- Carries the tyre of a small table robot and is the part of the wheel that people see.
- Datum: the wheel's middle plane, outside positive, in mm.
- Drive shaft: acetal, 5.4 across with flats 3.7 apart, tapering 0.6 degrees a side. It runs from a shoulder at −16.1 to −8.6.
- Tyre: hollow rubber, 25 wide and 65 across. Its two beads are 2.7 wide and 48.9 in bore when relaxed, with 19.6 free between them.
- Pupils push the wheel on and pull it off by hand; it must not wobble or fall off.
- Loads: up to 6 N at the tread, 0.08 N m stalled.
- Quantity: 6,000 a year.

The loads are small and looks count, so the rim is moulded in silver ABS with five spokes round a dished centre. Spokes and dish are hollow from behind, with side walls of 1.3 and a face of 1.8, to keep sink marks down.

Two more places would sink on the side that people see if they were left thick: the ring behind the front lip and the hub. Windows that ended 2 further in would leave the ring solid and about 4.7 thick from +4 forward. So windows and hollow spokes run out almost to the rim's bore and the lip is slim, which leaves at most 2.9 in the ring and 1.6 in the lip, close to the 2.4 and 1.2 at the back of the rim. A hub cored only from behind, through the shaft's socket, would have a wall of 3.1 where it meets the dish. It has a round recess from the front instead, 6 across and down to −6.5, which opens the middle of the dish and leaves a wall of 1.4 and a floor of 1.8 over the socket.

The beads sit on 50 mm seats, which stretch them by 1.1 mm so that they grip. Between them a raised band, 52 across and 19.4 wide, keeps the tyre from creeping sideways. The band slopes both ways from its middle, where the mould parts under the tyre.

The hub is 8.6 across and reaches back to −16.1 to meet the shaft's shoulder. Its socket has 0.06 of play, tapers like the shaft and has six small ribs. They leave 5.2 by 3.5 for a shaft of 5.4 by 3.7, so they crush a little and take up the play without needing a close tolerance. A cone at the mouth leads the shaft in.

The model, in CadQuery:

```python
"""Rim. Five spokes round a dished centre. The wheel's middle is z = 0, the outside +z."""

import math
import cadquery as cq

DRAFT = 1  # degrees on moulded walls
LOW_DRAFT = 0.6  # in seats and on thin walls
WHEEL_W = 25
TRACK = 133
RIM_R = 25
RIM_LIP_R = 24.2
RIM_WELL_R = 23.4  # windows and spokes run out this far, so that no thick ring is left to sink
RIM_BORE_R = 23.6
RIM_BAND_R = 26  # the raised band between the tyre's beads
RIM_BAND_W = 19.4
SPOKES = 5
SPOKE_ROOT_W = 10.5
SPOKE_TIP_W = 6.5
SPOKE_BACK_Z = 4
SPOKE_WALL = 1.3
DISH_R = 8
DIMPLE_R = 14
HUB_D = 8.6
HUB_RECESS_D = 6  # from the front, for an even wall
HUB_FLOOR = 1.8  # between the recess and the shaft's socket
HUB_PLAY = 0.06
HUB_PRESS = 0.2  # on six crush ribs
CRUSH_RIB_R = 0.35
DRIVE_Y = 39.5
BOX_HALF = 9.4
SHAFT_D, SHAFT_FLATS = 5.4, 3.7  # the usual wheel seat of a TT gearmotor
SHAFT_SHOULDER = BOX_HALF + 1.5
SHAFT_END = BOX_HALF + 9


def slope(degrees):
    return math.tan(math.radians(degrees))


def can_section(radius, half_flats):
    """A circle with two flats, for the shaft's socket."""
    return cq.Sketch().circle(radius).rect(2 * radius + 1, 2 * half_flats, mode="i")


face = WHEEL_W / 2
hub_end = DRIVE_Y + SHAFT_SHOULDER - TRACK / 2
band, lean = RIM_BAND_W / 2, slope(LOW_DRAFT)
dish = [(0, face - 4.8), (DISH_R * 0.55, face - 4), (DISH_R, face - 1.6)]
spoke = [(DISH_R + 1.5, face - 1.5), (DIMPLE_R + 1, face - 2), (RIM_WELL_R, face - 3.5)]

inner_corners = cq.selectors.BoxSelector((-DIMPLE_R, -DIMPLE_R, -1), (DIMPLE_R, DIMPLE_R, 1))
windows = (
    cq.Sketch()
    .circle(RIM_WELL_R - 0.3)
    .parray(0, 0, 360, SPOKES)
    .polygon(
        [
            (0, -SPOKE_ROOT_W * 0.62),
            (RIM_WELL_R, -SPOKE_TIP_W / 2),
            (RIM_WELL_R, SPOKE_TIP_W / 2),
            (0, SPOKE_ROOT_W * 0.62),
            (0, -SPOKE_ROOT_W * 0.62),
        ],
        mode="s",
    )
    .reset()
    .vertices(inner_corners)
    .fillet(2.5)
    .reset()
    .vertices(-inner_corners)
    .fillet(1)
    .reset()
)

# the spokes and the dish are hollow from behind
window_walls = (
    cq.Workplane("XY", origin=(0, 0, SPOKE_BACK_Z))
    .add([window.outerWire().moved(cq.Location((0, 0, SPOKE_BACK_Z))) for window in windows])
    .toPending()
    .offset2D(SPOKE_WALL)
    .extrude(face, taper=-2 * DRAFT)
)
hollow_dish = [(r, z - 1.8) for r, z in dish]
hollow = (
    cq.Workplane("XZ")
    .moveTo(*hollow_dish[0])
    .threePointArc(hollow_dish[1], hollow_dish[2])
    .lineTo(DIMPLE_R + 1, spoke[1][1] - 1.8)
    .lineTo(RIM_WELL_R, spoke[2][1] - 1.8)
    .lineTo(RIM_WELL_R + 0.1, SPOKE_BACK_Z)
    .lineTo(0, SPOKE_BACK_Z)
    .close()
    .revolve(360, (0, 0, 0), (0, 1, 0))
    .cut(window_walls)
)

outline = (
    cq.Workplane("XZ")
    .moveTo(*dish[0])
    .threePointArc(dish[1], dish[2])
    .lineTo(*spoke[0])
    .threePointArc(spoke[1], spoke[2])
    .polyline(
        [
            (RIM_LIP_R - 0.6, face - 0.6),
            (RIM_LIP_R, face),
            (RIM_R - 0.4, face),
            (RIM_R, face - 0.4),
            (RIM_R + 0.05, band),
            (RIM_BAND_R - band * lean, band - 0.6),
            (RIM_BAND_R, 0),
            (RIM_BAND_R - band * lean, 0.6 - band),
            (RIM_R + 0.05, -band),
            (RIM_R, 0.4 - face),
            (RIM_R - 0.4, -face),
            (RIM_BORE_R + 0.2, -face),
            (RIM_BORE_R, SPOKE_BACK_Z),
            (0, SPOKE_BACK_Z),
        ],
        includeCurrent=True,
    )
    .close()
)
section = cq.Face.makeFromWires(outline.val())
section = section.fillet2D(1.5, [v for v in section.Vertices() if abs(v.X - DISH_R) < 0.01])
rim = cq.Workplane("XZ").add(section).revolve(360, (0, 0, 0), (0, 1, 0)).cut(hollow)

rim = rim.cut(
    cq.Workplane("XY", origin=(0, 0, SPOKE_BACK_Z))
    .placeSketch(windows)
    .extrude(spoke[0][1] - SPOKE_BACK_Z + 0.2, taper=-1.5 * DRAFT)
)
rim = rim.cut(
    cq.Workplane("XY", origin=(0, 0, spoke[1][1] + 0.9))
    .polarArray(DIMPLE_R, 0, 360, SPOKES)
    .sphere(1.3)
)

length = dish[0][1] - 0.5 - hub_end
hub = cq.Solid.makeCone(HUB_D / 2, HUB_D / 2 + length * lean, length, cq.Vector(0, 0, hub_end))
recess = cq.Solid.makeCone(  # the recess opens through the dish
    HUB_RECESS_D / 2,
    HUB_RECESS_D / 2 + length * lean,
    length,
    cq.Vector(0, 0, hub_end + SHAFT_END - SHAFT_SHOULDER + 0.3 + HUB_FLOOR),
)
rim = rim.union(cq.Workplane(obj=hub)).cut(cq.Workplane(obj=recess))

# takes the TT shaft, 5.4 with flats 3.7 apart
rib_x = (SHAFT_D - HUB_PRESS) / 2 + CRUSH_RIB_R
rib_y = (SHAFT_FLATS - HUB_PRESS) / 2 + CRUSH_RIB_R
socket = (
    can_section((SHAFT_D + HUB_PLAY) / 2, (SHAFT_FLATS + HUB_PLAY) / 2)
    .push([(-rib_x, 0), (rib_x, 0), (-1.3, -rib_y), (1.3, -rib_y), (-1.3, rib_y), (1.3, rib_y)])
    .circle(CRUSH_RIB_R, mode="s")
    .reset()
)
rim = rim.cut(
    cq.Workplane("XY", origin=(0, 0, hub_end))
    .placeSketch(socket)
    .extrude(SHAFT_END - SHAFT_SHOULDER + 0.3, taper=LOW_DRAFT)
)
lead_in = cq.Solid.makeCone(SHAFT_D / 2 + 0.3, 1.4, 1, cq.Vector(0, 0, hub_end))
rim = rim.cut(cq.Workplane(obj=lead_in))

result = rim
```
